Design the front end plate of a welded lifting frame. Its datum is the axis of a 20 mm pivot pin that passes through it, pointing forward; x is sideways and z up.

Behind the plate, these parts end on its back face and must be joined to it:

- two side plates, each 10 mm thick, at x = 73 to 83 on both sides, from z = −68 to z = 30
- two lugs, each 10 mm thick, at x = 26 to 36 on both sides, from z = −66 to z = 6. An actuator lifts them with up to 3 kN, 38 mm behind the plate.

In front, a swinging carrier hangs on the pin with up to 3 kN, 11.5 mm in front of the plate, and can push back against the plate with 1 kN, through a 28 mm ring round the pin.

Slurry and silage acid are about. 1,500 a year.

The plate closes the frame, so it is a plain rectangle that overlaps what ends on it: 186 mm wide, from z = −82 to z = 35. That leaves 10 mm outside the side plates, 14 mm below them and 5 mm above for fillet welds. The corners are rounded to 8 mm for the powder coat.

It is laser-cut from 10 mm S235. The lift's 3 kN at 38 mm makes 114 N m. Over the lugs' height of 72 mm that is a push and pull of 1.6 kN, or 0.8 kN at each lug, 42 mm from the nearest side plate. Taken by a strip only 40 mm high, it gives 50 MPa, and 100 MPa between the lugs, where the pin's hole takes 20 mm out of the upper strip. The carrier's thrust adds 1,000 N × 146/4 = 37 N m over the full height, about 23 MPa. Its 3 kN hang 16.5 mm in front of the plate's middle, and so twist the pin in its hole with 50 N m. At the hole's edge that bends the plate with up to 49,500/(2π × 10) = 788 N mm per mm, or 47 MPa. All together this makes 170 MPa, against a yield point of 235 MPa.

The laser cuts the pin's hole to only 18 mm. It is bored and reamed to the model's 20 mm once the frame is welded, since the heat would otherwise shift it. The flat face round it serves as the thrust face.

The model, in build123d:

```python
"""Lift front plate, drawn flat: y is the brief's z, and the thickness runs from the front face at z = 0 toward the back."""

from build123d import *

PLATE = 10
END_HALF = 93
PIN_D = 20


def mirrored(corners):
    """The right half of an outline, followed by its mirror image."""
    return [*corners, *[(-c[0], *c[1:]) for c in reversed(corners)]]


def outline(corners):
    """A sketch through corners (x, y) or (x, y, radius)."""
    points = [c[:2] for c in corners]
    clockwise = sum(a[0] * b[1] - a[1] * b[0] for a, b in zip(points, points[1:] + points[:1])) < 0
    with BuildSketch() as sketch:
        Polygon(*(points[::-1] if clockwise else points), align=None)
        for x, y, radius in (c for c in corners if len(c) > 2):
            fillet(sketch.vertices().sort_by_distance((x, y, 0))[0], radius)
    return sketch.sketch


with BuildPart() as plate:
    extrude(outline(mirrored([(END_HALF, -82, 8), (END_HALF, 35, 8)])), PLATE)
    Hole(PIN_D / 2)

result = plate.part
```
